- Sets the distance between the inner rings of two preloaded angular contact bearings on a 60,000 rpm shaft.
- Shaft journal: 10 mm. Inner rings: 13 mm outside at their faces, 8 mm apart.
- A fixed spacer of the same length stands between the outer rings; its bore is 12.6 mm. Any difference in length changes the 20 N preload.
- Sealing air stands on both sides, and as little as possible may blow through the greased bearings.
- A nut clamps rings and spacer together endwise.
- 300 a year.

Length is what counts: a few thousandths of difference from the outer spacer would shift a preload of only 20 N. I use 100Cr6, the same steel as the rings, so it grows with them and can be hardened and lapped. The two spacers are lapped together to 8 mm, with end faces parallel within 0.001.

The outside is 12.5 mm. That leaves 0.05 all round inside the fixed spacer, a long narrow gap that throttles air but does not rub. It also stays inside the 13 mm faces of the rings, clear of cage and balls.

The bore is 10.005, a close slide on the journal, so the ring adds hardly any unbalance. Edges are broken by only 0.15, which keeps the clamped faces wide.

CAD program (CadQuery, mm):

```python
"""Inner spacer."""

import cadquery as cq

EDGE = 0.15
SLIDE = 0.005
JOURNAL_D = 10
INNER_LAND = 12.5
SPACER_L = 8

result = (
    cq.Workplane("XY")
    .circle(INNER_LAND / 2)
    .circle((JOURNAL_D + SLIDE) / 2)
    .extrude(SPACER_L)
    .edges("%CIRCLE")
    .chamfer(EDGE)
)
```
